- Purpose: holds the inner end of a rear wheel axle under the chassis of a small indoor robot.
- Datum: the axle's line at floor level; h up, s along the axle toward the wheel, zero at the middle of the axle's gear.
- Axle: 3 mm steel at h 18, ending at s −9.2. It turns at about 320 rpm and is greased.
- Gear hub: 5.6 mm across, ending at s −5.8; it may lean on the bracket.
- Chassis: underside at h 42, with a 3 mm self-tapping screw from below at s −12.4. A pocket of low ribs, 10.1 mm wide, has its stop at s −6.
- Load: with the robot's weight on two wheels, the overhung wheel pushes the axle's inner end down with about 8 N.
- Needed: 60,000 a year.

The axle hangs 24 mm below its fixing, so the part is a 1.8 mm plate with a flange on top, injection moulded in ABS. The plate's face lies at s −6. It meets the pocket's stop there and leaves the gear hub 0.2 mm.

A boss behind the plate lengthens the hole to 3 mm. Its bore is 3.15 mm, a plain bearing that suits 8 N at this speed (0.9 MPa at 0.05 m/s) as long as it is greased; dry ABS would wear. The plate tapers toward a rounded lower end, because the width is needed only at the flange.

The load acts about 5 mm to one side of the screw and tries to bend the flange away from the plate. Two ribs, 1.3 mm thick, tie the two together in that corner. The flange is 2 mm thick and fills the pocket's width, so one screw is enough to keep the bracket from turning. The screw's head is sunk to leave 1.1 mm under it.

The part in build123d (millimetres):

```python
"""Rear bracket. y is the brief's h, and z its s."""

from functools import cache
from math import atan2, cos, degrees, radians, sin, tan
from build123d import *

DRAFT, LEAST_DRAFT = 0.7, 0.55
FLANGE = 2.0
SEAT, SEAT_D = 1.1, 6.0  # under a sunk 3 x 7 screw, which then bites two diameters deep
BOSS_D = 6.0
CLEAR = {3: 3.2, 2.6: 2.8, 2.3: 2.5}
HEAD = {3: (5.7, 2.5), 2.6: (4.9, 2.15), 2.3: (4.4, 1.9)}
LEAD_IN = 0.3
AXLE_HEIGHT = 18
BORE = 3.15
DOWEL_HOLE = 2
INNER_BRACKET = (-7.8, -6)
BRACKET_HALF = 5
INNER_BRACKET_SCREW = -12.4
SKID_TIP = (12.6, 5.7, 2.6)
UNDER = 42


def polar(r, angle, about=(0, 0)):
    return about[0] + r * cos(radians(angle)), about[1] + r * sin(radians(angle))


def bearing(a, b):
    return degrees(atan2(b[1] - a[1], b[0] - a[0]))


def box(x0, x1, y0, y1, r=0):
    return [(x0, y0, r), (x1, y0, r), (x1, y1, r), (x0, y1, r)]


def strip(a, b, width, round_ends=False):
    """The corners of a bar from a to b."""
    way, r = bearing(a, b), width / 2
    reach = r * round_ends
    return [(*polar(r, way + turn, polar(out, way, end)), reach) for end, out, turn in ((a, -reach, 90), (a, -reach, -90), (b, reach, -90), (b, reach, 90))]


def outline(corners, inset=0.0, z=0.0):
    """A flat sketch through corners (x, y) or (x, y, radius), moved in by inset."""
    points = [Vector(c[0], c[1], z) for c in corners]
    hand = 1 if sum(a.cross(b).Z for a, b in zip(points, points[1:] + points[:1])) > 0 else -1
    turns = []
    for k, c in enumerate(corners):
        come, go = (points[k] - points[k - 1]).normalized(), (points[(k + 1) % len(points)] - points[k]).normalized()
        turn = atan2(come.cross(go).Z, come.dot(go)) * hand
        inward = Vector(-(come + go).Y, (come + go).X).normalized() * hand
        corner = points[k] + inward * (inset / cos(turn / 2))
        r = max(c[2] - inset * (1 if turn > 0 else -1), 0.05) if len(c) > 2 and c[2] else 0
        leg, bulge = r * tan(abs(turn) / 2), r * (1 / cos(turn / 2) - 1) * (1 if turn > 0 else -1)
        turns.append((corner - come * leg, corner + inward * bulge, corner + go * leg, r))
    edges = []
    for (start, middle, end, r), following in zip(turns, turns[1:] + turns[:1]):
        if r:
            edges.append(Edge.make_three_point_arc(start, middle, end))
        if (following[0] - end).length > 1e-6:
            edges.append(Edge.make_line(end, following[0]))
    return Face(Wire(edges))


def lofted(sketches, ruled=True):
    return Solid.make_loft([s.outer_wire() for s in sketches], ruled)


def prism(corners, z0, z1, draft=DRAFT, inset=0.0, on=Plane.XY):
    """An outline drawn from z0 to z1, narrowing toward z1 by the draft."""
    start = outline(corners, inset, z0)
    if not draft:
        return on * Solid.extrude(start, (0, 0, z1 - z0))
    return on * lofted([start, outline(corners, inset + abs(z1 - z0) * tan(radians(draft)), z1)])


def pin(at, d, z0, z1, draft=DRAFT, end_d=None, on=Plane.XY):
    """A round boss or hole from z0 to z1, narrowing toward z1 by the draft or to end_d."""
    length, base = abs(z1 - z0), Plane((at[0], at[1], z0), x_dir=(1, 0, 0), z_dir=(0, 0, z1 - z0))
    end_d = d - 2 * length * tan(radians(draft)) if end_d is None else end_d
    return on * (Solid.make_cylinder(d / 2, length, base) if end_d == d else Solid.make_cone(d / 2, end_d / 2, length, base))


def hole(at, d, z0, z1, draft=0.0, on=Plane.XY, lead=LEAD_IN):
    """A hole with a lead-in at its mouth z0."""
    way = 1 if z1 > z0 else -1
    profile = [(0, z0), (d / 2 + lead, z0), (d / 2, z0 + way * lead), (d / 2 - abs(z1 - z0) * tan(radians(draft)), z1), (0, z1)]
    return on * (Pos(*at) * turned(profile))


def turned(profile, angle=360):
    """A profile of (r, z) or (r, z, radius) revolved about z."""
    return Solid.revolve(Plane.XZ * outline(profile), angle, Axis.Z)


def grow(*features):
    add(list(features))


def cut(*features):
    add(list(features), mode=Mode.SUBTRACT)


ALONG_X = Plane((0, 0, 0), x_dir=(0, 1, 0), z_dir=(1, 0, 0))  # sketch in (y, z), drawn along x
AXLE = (0, AXLE_HEIGHT)
FLANGE_UNDER = UNDER - FLANGE
UP_THE_PLATE = Plane((0, 0, 0), x_dir=(1, 0, 0), z_dir=(0, -1, 0))  # sketch in (x, outward), drawn downward


def flange_holes(places, dowels=()):
    """For screws, and for dowels, of which this bracket has none."""
    return [pin(at, d, -UNDER - 1, 1 - FLANGE_UNDER, 0, on=UP_THE_PLATE) for d, spots in ((CLEAR[3], places), (DOWEL_HOLE, dowels)) for at in spots]


def screw_seat(at, way, z0, z1):
    """The recess for a screw's head in a flange, between heights z0 and z1; it is open toward way, where the mould leaves."""
    (x, y), r = at, SEAT_D / 2
    corners = [(x - r, y - way * r, r - 0.05), (x + r, y - way * r, r - 0.05), (x + r + 0.1, y + way * 6), (x - r - 0.1, y + way * 6)]
    floor = Axis((x, z0, y), (1, 0, 0))
    return prism(corners, -z0, -z1, 0, on=UP_THE_PLATE).rotate(floor, way * LEAST_DRAFT * (1 if z1 > z0 else -1))


def flange_seats(places, way):
    return [screw_seat(at, way, UNDER - SEAT, FLANGE_UNDER - 0.5) for at in places]


def gusset(x, face, reach, foot):
    """A rib from a plate's face up to its flange."""
    way = 1 if reach > face else -1
    root = face - 0.1 * way
    side = prism([(foot, root), (FLANGE_UNDER + 0.5, root), (FLANGE_UNDER + 0.5, reach), (foot, face + 0.4 * way)], x - 1, x + 1, 0, on=ALONG_X)
    return side & prism(box(x - 0.65, x + 0.65, foot - 1, UNDER), root, reach)


def bracket_plate():
    return [(-BRACKET_HALF, UNDER), (-BRACKET_HALF, 28), (-3.6, AXLE_HEIGHT - 3.8, 3.2), (3.6, AXLE_HEIGHT - 3.8, 3.2), (BRACKET_HALF, 28), (BRACKET_HALF, UNDER)]


def inner_bracket(skid):
    """skid: the side of x to which its leg points, or 0 for none."""
    back, face = INNER_BRACKET
    with BuildPart() as part:
        grow(prism(bracket_plate(), back, face, 0), pin(AXLE, BOSS_D, back, back - 1.2, 0))
        if skid:
            grow(prism(strip(AXLE, (skid * SKID_TIP[0], SKID_TIP[1]), 2 * SKID_TIP[2], True), face, face - 2.6, 0))
        grow(prism(box(-BRACKET_HALF, BRACKET_HALF, FLANGE_UNDER, UNDER), back, INNER_BRACKET_SCREW - HEAD[3][0] / 2, LEAST_DRAFT, -0.04))
        grow(*(gusset(side * 4.2, back, INNER_BRACKET_SCREW - 2, 25) for side in (-1, 1)))
        cut(hole(AXLE, BORE, face, back - 1.2), *flange_holes([(0, INNER_BRACKET_SCREW)]), *flange_seats([(0, INNER_BRACKET_SCREW)], -1))
    return part.part


@cache
def make_rear_bracket():
    return inner_bracket(0)


result = make_rear_bracket()
```
